Slanted corner panel of a tractor's control console, with the direction indicator in it. One each side, so 80 a year. Coordinates lie in the panel's outer face: x rearward from the console's front lower corner, y up.
- Steel neighbours meet it along lines through (4, 0), (276, 0), (276, 93) and (222, 206): foot, lower cheek, leaning cheek and front slope.
- Dark lens on the outside, with corners (68, 24), (247, 24), (247, 86), (208, 160).
- Lens screws, M3: (90, 31), (239, 32), (207, 149).
- Fifteen 5 mm LEDs with 5.8 mm collars reach through to the lens from a board behind. Nine start at (112, 45) and rise at 45°; six start at (137, 46) and run level. The pitch is 15.5 mm.
- The right side is the mirror image.
- Seams show and are painted over.

The neighbours fix the outline, so what remains to choose is the sheet and how the light gets out.

I take 2.5 mm S235, laser cut and welded along its edges. It has no bend, so the same blank turned over serves the right side.

The LEDs pass through one four-sided window with corners (96, 39), (232, 39), (232, 84) and (202, 141). Fifteen single holes would each have to line up with an LED after welding. The window leaves at least 1 mm beside every collar, and the dark lens hides its edge.

The three screw holes are 3.4 mm and lie outside the window but under the lens. The same screws therefore clamp lens, panel and board together.

The model, in OpenSCAD:

```openscad
// Facet, the left one; its inner face lies on z = 0 and its outer face on z = 2.5.

$fn = 96;

CLEAR_3 = 3.4;
CONSOLE_HALF = 303;
RUN = 294;
RISE = 316;
FRONT_HALF = 170;
FACET_END = 242;
ROOF_HALF = 253;
SIDE_KNEE = 93;
SKIN = 2.5;
LENS_SCREWS = [[90, 31], [239, 32], [207, 149]];
LED_WINDOW = [[96, 39], [232, 39], [232, 84], [202, 141]];
eps = 0.01;

// Holes in the open sketch.
module circles(points, d) {
    for (p = points)
        translate(p) circle(d = d);
}

// A plane is its origin and its unit normal.
function plane(origin, axis) = [origin, axis / norm(axis)];

function shifted(plane, amount) = [plane[0] + amount * plane[1], plane[1]];

// The point that three planes share.
function meet(a, b, c) =
    let (m = a[1], n = b[1], o = c[1])
    (cross(n, o) * (m * a[0]) + cross(o, m) * (n * b[0]) + cross(m, n) * (o * c[0]))
        / (m * cross(n, o));

function mitre(a, b) =
    plane(meet(a, b, plane([0, 0, 0], cross(a[1], b[1]))), b[1] - a[1]);

// A point in the frame of an upright plane, whose y points up.
function local(plane, p) =
    let (v = p - plane[0])
    [v * cross([0, 0, 1], plane[1]), v[2]];

// The corners of a square-edged plate that lies under plane and inside all limits.
function trimmed(plane, limits, t = SKIN) =
    let (
        inner = [for (limit = limits) shifted(limit, min(0, t * (limit[1] * plane[1])))],
        count = len(inner)
    )
    [for (i = [0 : count - 1]) local(plane, meet(plane, inner[i], inner[(i + 1) % count]))];

SLOPE_ANGLE = atan2(RISE, RUN);
LEAN = atan2(CONSOLE_HALF - ROOF_HALF, RISE - 2 * SKIN - SIDE_KNEE);
SLOPE = plane([0, 0, 0], [0, -sin(SLOPE_ANGLE), cos(SLOPE_ANGLE)]);
LOWER = plane([CONSOLE_HALF, 0, 0], [1, 0, 0]);
UNDERSIDE = plane([0, 0, 0], [0, 0, -1]);
UPPER = plane([CONSOLE_HALF, 0, SIDE_KNEE], [cos(LEAN), 0, sin(LEAN)]);
FACET = plane([FRONT_HALF, 0, 0], [FACET_END, FRONT_HALF - CONSOLE_HALF, 0]);

module facet() {
    linear_extrude(height = SKIN)
        difference() {
            polygon(trimmed(FACET, [
                UNDERSIDE,
                mitre(FACET, LOWER),
                mitre(FACET, UPPER),
                shifted(SLOPE, -SKIN)
            ]));
            polygon(LED_WINDOW);
            circles(LENS_SCREWS, CLEAR_3);
        }
}

facet();
```
